- Keeps a screw from crushing the thin tube that it crosses, where a tricycle's seat is fastened to the frame.
- The tube is 28 mm outside with a 1.2 mm wall. The M5 screw crosses it at right angles through its centre.
- The seat's sheet lies on top of the tube and has a 5.5 mm hole. A self-locking nut sits below.
- The lower wall has a 5.5 mm hole. The upper wall may be opened up to 10 mm for this part.
- Screw tension: about 1 kN.
- Needed: one a year.

The screw's pull has to pass from the seat to the lower wall without bending the tube. A plain piece of steel tube does that, sawn to length and tumbled.

It is 8 mm outside with a 1.2 mm wall, which leaves a 5.6 mm bore for the M5 screw. Its section is π × 6.8 × 1.2 = 25.6 mm², so 1 kN gives 39 MPa. It drops in through the upper wall and can't leave by the 5.5 mm holes above and below.

The length follows from the curved floor. The sleeve's rim meets the inside of the lower wall 4 mm off centre, where the wall lies √(12.8² − 4²) = 12.16 mm below the tube's axis. With 14 mm above the axis that makes 26.16 mm, flush with the top. It touches the curve at two places only, so the screw is tightened moderately.

The part in CadQuery (millimetres):

```python
"""Nose sleeve."""

from math import sqrt
import cadquery as cq

BACKBONE_D = 28
BACKBONE_WALL = 1.2
SLEEVE_D, SLEEVE_WALL = 8, 1.2  # a sleeve keeps each M5 screw from crushing the tube that it crosses
NOSE_SLEEVE_L = round(BACKBONE_D / 2 + sqrt((BACKBONE_D / 2 - BACKBONE_WALL) ** 2 - SLEEVE_D**2 / 4), 2)
outside = SLEEVE_D
inside = SLEEVE_D - 2 * SLEEVE_WALL
length = NOSE_SLEEVE_L

result = cq.Workplane("XY").circle(outside / 2).circle(inside / 2).extrude(length)
```
